Behind a machine's switch panel, live 115 V terminals must be closed off from water and fingers. The datum is the plane where this part meets a gasket inside the machine's wall, round a window 88 mm wide and 62 mm high. Four M4 screws come through on a 110 by 44 mm pattern. Switch and breaker, with their tabs, reach up to 24 mm behind the datum; their connectors and the stiff 1.5 mm² wires need room to bend beyond that. An 8 mm motor cord enters from below through an M16 gland, 22 mm to one side of the middle, so that water drips off. The shaking drive may come as near as 70 mm behind the datum. Current is 6.5 A. Output is 500 machines a year, one part each.

A seamless cup has no joint to leak, so I mould it in one piece, in flame-retardant ABS because it encloses mains terminals.

At the mouth it is 96 by 72 mm outside with 2.5 mm walls, so its inside just clears the window. It is 58 mm deep, which leaves over 31 mm behind the tabs for wires and still 12 mm to the drive. A flange 124 by 80 mm backs the gasket and takes the four screws in 4.5 mm holes.

All walls draft by 1.5° and everything pulls one way, so a plain two-plate tool is enough, which matters at 500 a year. The only side hole, 16.5 mm for the gland, is drilled afterwards in a jig instead of needing a side core. It sits 36 mm behind the datum in the underside, clear of flange and floor. Corners of 10 mm and a 5 mm floor radius help the plastic flow.

CAD program (FreeCAD, mm):

```python
"""Switch box. A seamless cup whose flange lies on z = 0, the datum.

In the machine y is up and -z points inward, so the gland's hole, on the -y side, faces down.
"""

import math

import FreeCAD as App
import Part
from FreeCAD import Vector

PANEL_W = 124
PANEL_H = 80
PANEL_SCREW_X = 110
PANEL_SCREW_Y = 44
PANEL_CORNER_R = 8
BOX_W, BOX_H, BOX_DEPTH, BOX_T, BOX_CORNER_R, BOX_FLOOR_R, BOX_DRAFT = 96, 72, 58, 2.5, 10, 5, 1.5
BOX_GLAND_X, BOX_GLAND_Z = 22, -36  # in its underside
CLEAR = {4: 4.5, 8: 9, 12: 12.5, 16: 16.5}
GLAND_IN_BOX = App.Placement(
    Vector(BOX_GLAND_X, -BOX_H / 2, 0), App.Rotation(Vector(1, 0, 0), 90 + BOX_DRAFT)
) * App.Placement(Vector(0, BOX_GLAND_Z, 0), App.Rotation())


def rounded_rectangle(width, height, radius, z=0):
    x, y = width / 2 - radius, height / 2 - radius
    corners = [(x, y, 0), (-x, y, 90), (-x, -y, 180), (x, -y, 270)]
    arcs = [
        Part.makeCircle(radius, Vector(cx, cy, z), Vector(0, 0, 1), angle, angle + 90)
        for cx, cy, angle in corners
    ]
    edges = []
    for arc, following in zip(arcs, arcs[1:] + arcs[:1]):
        edges += [arc, Part.makeLine(arc.Vertexes[-1].Point, following.Vertexes[0].Point)]
    return Part.Wire(edges)


def panel_outline(hole):
    wires = [rounded_rectangle(PANEL_W, PANEL_H, PANEL_CORNER_R)]
    for x in (-PANEL_SCREW_X / 2, PANEL_SCREW_X / 2):
        for y in (-PANEL_SCREW_Y / 2, PANEL_SCREW_Y / 2):
            wires.append(Part.Wire(Part.makeCircle(hole / 2, Vector(x, y, 0))))
    return Part.makeFace(wires, "Part::FaceMakerBullseye")


def box_body(wall=0):
    """The cup below z = 0; with wall, the room in it."""
    width, height, radius = BOX_W - 2 * wall, BOX_H - 2 * wall, BOX_CORNER_R - wall
    depth = BOX_DEPTH - wall
    inset = depth * math.tan(math.radians(BOX_DRAFT))
    top = rounded_rectangle(width, height, radius)
    floor = rounded_rectangle(width - 2 * inset, height - 2 * inset, radius - inset, -depth)
    body = Part.makeLoft([top, floor], True, True)
    floor_edges = [e for e in body.Edges if abs(e.CenterOfMass.z + depth) < 1e-3]
    return body.makeFillet(BOX_FLOOR_R - wall, floor_edges)


def box_moulding():
    flange = panel_outline(CLEAR[4]).extrude(Vector(0, 0, -BOX_T))
    part = flange.fuse(box_body()).removeSplitter()
    # where the cup meets the underside of the flange
    root_edges = [
        e
        for e in part.Edges
        if abs(e.CenterOfMass.z + BOX_T) < 1e-3
        and abs(e.CenterOfMass.x) < BOX_W / 2
        and abs(e.CenterOfMass.y) < BOX_H / 2
    ]
    part = part.makeFillet(BOX_T / 2, root_edges)
    return part.cut(box_body(BOX_T))


gland_hole = Part.makeCylinder(CLEAR[16] / 2, 4 * BOX_T, Vector(0, 0, -2 * BOX_T))
result = box_moulding().cut(gland_hole.transformed(GLAND_IN_BOX.toMatrix()))
Part.show(result)
```
